The lid shuts the gear case of a prosthetic hook and carries the outer ends of two shafts.

Origin: the pinion's axis on the joint face; x toward the fixed finger, z toward the wrist. The pinion's end runs in a ball bearing, 8 mm outside and 2.5 wide, flush with the joint face. The finger's shaft, at (-3, -20.18), ends in a 4.96 mm journal that stands 2.2 mm into the lid and swings 62°. Two 2 mm dowels stand at (9, 14.8) and (11.5, -22.0), 2 mm proud of the case. M2.5 screws come through at (-9, 15.2) and (7.8, -23.9).

The case's edge is a tangent line round these circles: R15.5 at the origin, R4.5 at the first screw, R4.4 at (-17, -13.4), R7.4 at the finger's shaft, R5 at (8, -22.6), R4 at (11.5, -19.2), R3 at the first dowel. Tooth force is 250 N: half of it on the bearing, 170 N on the journal. The outside gets knocked. 20 a year.

The gears mesh well only if both bores sit true to the case, so I mill the joint face, bores and dowel holes from one side, in 7075, and anodise it black. The bearing's seat and the dowel holes are plugged for the anodising: a black film 15 to 20 µm thick would close them by 10 to 20 µm, where the dowels may have only 12 µm of play and the bearing is to be pressed in by 10 µm.

Thickness follows from the bearing: 2.5 mm of seat, 0.3 mm of relief behind it so that the inner ring cannot rub, and 0.8 mm of floor make 3.6 mm. The relief is 6.4 mm across, which leaves a shoulder for the outer ring. Half the tooth force on the seat is only 125/(8 × 2.5) = 6 MPa.

The finger's journal runs directly in a 5 mm blind bore, 2.4 mm deep, with 1.2 mm of metal behind it. It turns slowly, at 170/(5 × 1.6) = 21 MPa. Both bores are blind, which keeps dirt out of them.

The dowel holes are 2.02 mm and go right through, which makes them easy to ream. The screws are countersunk, and nothing stands out to catch on cloth. The edge follows the case.

CAD program (CadQuery, mm):

```python
"""Gear lid. The joint face lies at y = 19.4 and the outside at y = 23; the pinion's axis runs along y, at x = 0 and z = -49.82."""

import math
import cadquery as cq

LEAD_IN = 0.3
TIGHT = 0.01
SLIP = 0.02
CLEAR = {2: 2.2, 2.5: 2.7, 3: 3.2}
MR82 = (2.5, 8, 2.5)
PIN_D = 2
TAIL_RELIEF = 6.4
CASE_BACK = 19.4
LID_BACK = 23
HOOK_SIDE = 15.5
HOOK_MODULE = 0.6
PINION_TEETH = 12
SECTOR_TEETH = 56
PIVOT = (-3, -70)
PINION = (0, PIVOT[1] + math.sqrt((HOOK_MODULE * (PINION_TEETH + SECTOR_TEETH) / 2) ** 2 - PIVOT[0] ** 2))
CASE_SCREWS = [(-9, -34.6), (7.8, -73.7)]
CASE_DOWELS = [(9, -35), (11.5, -71.8)]


def housing(size):
    return size[1] - TIGHT


def wrap(plane, *circles):
    """Tangents round circles (u, v, r), counter-clockwise."""
    tangents = []
    for (u, v, r), (p, q, s) in zip(circles, circles[1:] + circles[:1]):
        angle = math.atan2(q - v, p - u) - math.acos((r - s) / math.hypot(p - u, q - v))
        tangents.append(((u + r * math.cos(angle), v + r * math.sin(angle)), (p + s * math.cos(angle), q + s * math.sin(angle))))
    sketch = plane.moveTo(*tangents[0][0])
    for (_, end), (start, _) in zip(tangents, tangents[1:] + tangents[:1]):
        sketch = sketch.lineTo(*end).tangentArcPoint(start, relative=False)
    return sketch.close()


def case_outline(plane):
    return wrap(plane, (*CASE_SCREWS[0], 4.5), (-17, -63.2, 4.4), (*PIVOT, 7.4), (8, -72.4, 5), (HOOK_SIDE - 4, -69, 4), (*PINION, HOOK_SIDE), (*CASE_DOWELS[0], 3))


joint = cq.Workplane("XZ", origin=(0, CASE_BACK, 0))
outside = cq.Workplane("ZX", origin=(0, LID_BACK, 0))

part = case_outline(joint).extrude(CASE_BACK - LID_BACK)

# Bores from the joint face, each with a lead-in at its mouth
part = part.copyWorkplane(joint).pushPoints([PINION]).hole(housing(MR82), MR82[2])
part = part.copyWorkplane(joint).pushPoints([PINION]).hole(TAIL_RELIEF, 22.2 - CASE_BACK)
part = part.copyWorkplane(joint).pushPoints([PIVOT]).hole(5, 21.8 - CASE_BACK)
part = part.copyWorkplane(joint).pushPoints(CASE_DOWELS).hole(PIN_D + SLIP)
part = part.faces("<Y").edges().filter(lambda e: e.IsClosed()).chamfer(LEAD_IN)

# Clearance holes with the countersink of ISO 10642
head = round(2.24 * 2.5 + 0.04, 1)
part = part.copyWorkplane(outside).pushPoints([(z, x) for x, z in CASE_SCREWS]).cskHole(CLEAR[2.5], head, 90)

result = part
```
